A kiosk's curved chest shell, 3.3 mm of ABS, hangs on a steel frame behind it. This part bridges the space between them at one point of the chest.

- Frame side: the flat front wall of a 20 mm square tube, 2 mm thick, with a 4.5 mm hole at the datum. An M4 screw comes through it from behind.
- Shell side: the inner face lies about 73 mm ahead of the datum. It falls away at about 40° toward the kiosk's outer side and leans back slightly toward the top.
- No fixing may show on the chest.
- The shell's shape varies a little from piece to piece, and the joint must not pull it out of shape.
- Load: a push of 110 N on the chest.
- Quantity: 100 a year.

No screw may pass through the chest, so the front end is bonded and only the rear end is screwed. ABS suits this, as one adhesive grips both post and shell.

The post is a 22 mm round bar whose front end follows the shell's inner face, less 1 mm for adhesive, square to that face. That end is curved and slanted, and only a hundred are needed, so it is printed, standing on its flat end.

The slanted end would run out to a sharp tip. The last 2 mm or so are cut off flat.

The flat end has a hole of 5 mm, 12.5 mm deep, for a brass M4 insert. The post is screwed to the frame first, and the shell is then bonded on where it happens to lie. The joint sets without strain only if the shell lies clear of the post, and a formed shell of this size can well lie 0.5 mm further in. With a thin joint of 0.15 mm it would then be bent over the post by 0.35 mm. The gap of 1 mm still leaves 0.5 mm, and is filled with a thick methacrylate adhesive. Over roughly 500 mm² of bond, 110 N is about 0.2 MPa.

CAD program (FreeCAD, mm):

```python
"""Upper left post, built standing on its flat end. The origin is the datum on the tube; z points ahead, and y up."""

import math

import FreeCAD as App
import Part
from FreeCAD import Vector

FRONT, REAR = -1, 1  # the way along y that each half faces
LEFT = -1
POST_BOND = 1  # thick adhesive between post and shell, which takes up the shell's variation


def tan(degrees):
    return math.tan(math.radians(degrees))


FRAME_TUBE = 20
FRAME_X = 150
FRAME_Y = -16
TORSO = [(700, 141, 146, 2.0, 146, 2.0), (767, 152, 151, 2.0, 151, 2.0), (880, 171, 156, 2.15, 157, 2.25), (980, 186, 159, 2.3, 170, 2.6),
         (1080, 193, 159, 2.45, 182, 3.0), (1180, 196, 155, 2.5, 187, 3.1), (1300, 195, 142, 2.5, 179, 3.1), (1400, 184, 122, 2.5, 140, 2.7),
         (1500, 166, 98, 2.5, 104, 2.5)]
TORSO_END = 1420  # above this the torso runs out inside the head
HEAD_Z, HEAD_A, HEAD_B = 1481, 187, 164
HEAD = {FRONT: (178, 8), REAR: (152, 2.3)}  # depth and fullness
NECK_BLEND = 70
WALL = 3.3
DRAFT = 3
FACE_Y = -134
FACE_TILT = 9
POST_LEVELS, POST_D = {"lower": 1112, "upper": 1290}, 22
POST_LENGTH = 79  # to the flat at the tip


def insert_hole(size, length):
    return Part.makeCylinder((size + 1) / 2, length + 1.5)


def between(rows, level):
    """The sizes at a level, on a fair curve through the rows."""
    k = min(max(sum(row[0] <= level for row in rows) - 1, 0), len(rows) - 2)
    a, b, c, d = rows[max(k - 1, 0)], rows[k], rows[k + 1], rows[min(k + 2, len(rows) - 1)]
    step = c[0] - b[0]
    t = min(max((level - b[0]) / step, 0), 1)
    return [q + t * t * (3 - 2 * t) * (r - q) + step * t * (1 - t) * ((1 - t) * (r - p) / (c[0] - a[0]) - t * (s - q) / (d[0] - b[0]))
            for p, q, r, s in zip(a[1:], b[1:], c[1:], d[1:])]


def clear_of_skin(x, y, z, side):
    """Positive outside the skin: the torso's sections and the head's barrel, blended at the neck, with draft from the seam."""
    out = side * y
    lean = out * tan(DRAFT)
    wide, *halves = between(TORSO, z)
    deep, n = halves[:2] if side == FRONT else halves[2:]
    torso = (abs(x / (wide - lean)) ** n + (max(out, 0) / deep) ** n) ** (1 / n)
    deep, n = HEAD[side]
    if side == FRONT:
        deep *= 1 + (z - HEAD_Z) * tan(FACE_TILT) / FACE_Y
    head = (math.hypot(x / (HEAD_A - lean), (z - HEAD_Z) / (HEAD_B - lean)) ** n + (max(out, 0) / deep) ** n) ** (1 / n)
    torso, head = (torso - 1) * HEAD_B + max(z - TORSO_END, 0) ** 2 / HEAD_B, (head - 1) * HEAD_B
    return min(torso, head) - max(NECK_BLEND - abs(torso - head), 0) ** 3 / (6 * NECK_BLEND ** 2)


def outward(point, side):
    x, y, z = point.x, point.y, point.z
    return Vector(*[clear_of_skin(x + i, y + j, z + k, side) - clear_of_skin(x - i, y - j, z - k, side)
                    for i, j, k in ((0.5, 0, 0), (0, 0.5, 0), (0, 0, 0.5))])


def on_skin(start, way, side, under=0.0):
    """Where a line from inside meets the skin, or a face that lies so far under it."""
    near, far = 0.0, 230.0
    for _ in range(20):
        middle = (near + far) / 2
        point = start + way * middle
        inside = clear_of_skin(point.x, point.y, point.z, side) < (-under * outward(point, side).Length if under else 0)
        near, far = (middle, far) if inside else (near, middle)
    return point


def patch(plane, wide, high, under):
    """The part of the skin, or of a face under it, that lies ahead of a rectangle on the plane."""
    way = plane.Rotation.multVec(Vector(0, 0, 1))

    def spot(u, v):
        start = plane.multVec(Vector(u, v, 0))
        return on_skin(start, way, FRONT if (start + way).y < 0 else REAR, under)

    across, along = (2 * math.ceil(size / 16) for size in (wide, high))
    points = [[spot(wide * (i / across - 0.5), high * (j / along - 0.5)) for i in range(across + 1)] for j in range(along + 1)]
    surface = Part.BSplineSurface()
    surface.approximate(Points=points, DegMin=1, DegMax=3, Continuity=2, Tolerance=0.01, ParamType="ChordLength",
                        LengthWeight=0, CurvatureWeight=0, TorsionWeight=0)
    return surface.toShape()


def post_plane(side, level):
    return App.Placement(Vector(side * FRAME_X, FRAME_Y - FRAME_TUBE / 2, POST_LEVELS[level]), App.Rotation(Vector(1, 0, 0), 90))


side = LEFT
level = "upper"

own = post_plane(side, level)
skin = patch(own, POST_D + 8, POST_D + 8, WALL + POST_BOND).transformed(own.inverse().toMatrix())
post = Part.makeCylinder(POST_D / 2, POST_LENGTH)
pieces, _ = post.generalFuse([skin])
post = min(pieces.Solids, key=lambda s: s.CenterOfMass.z)

result = post.cut(insert_hole(4, 11))
Part.show(result)
```
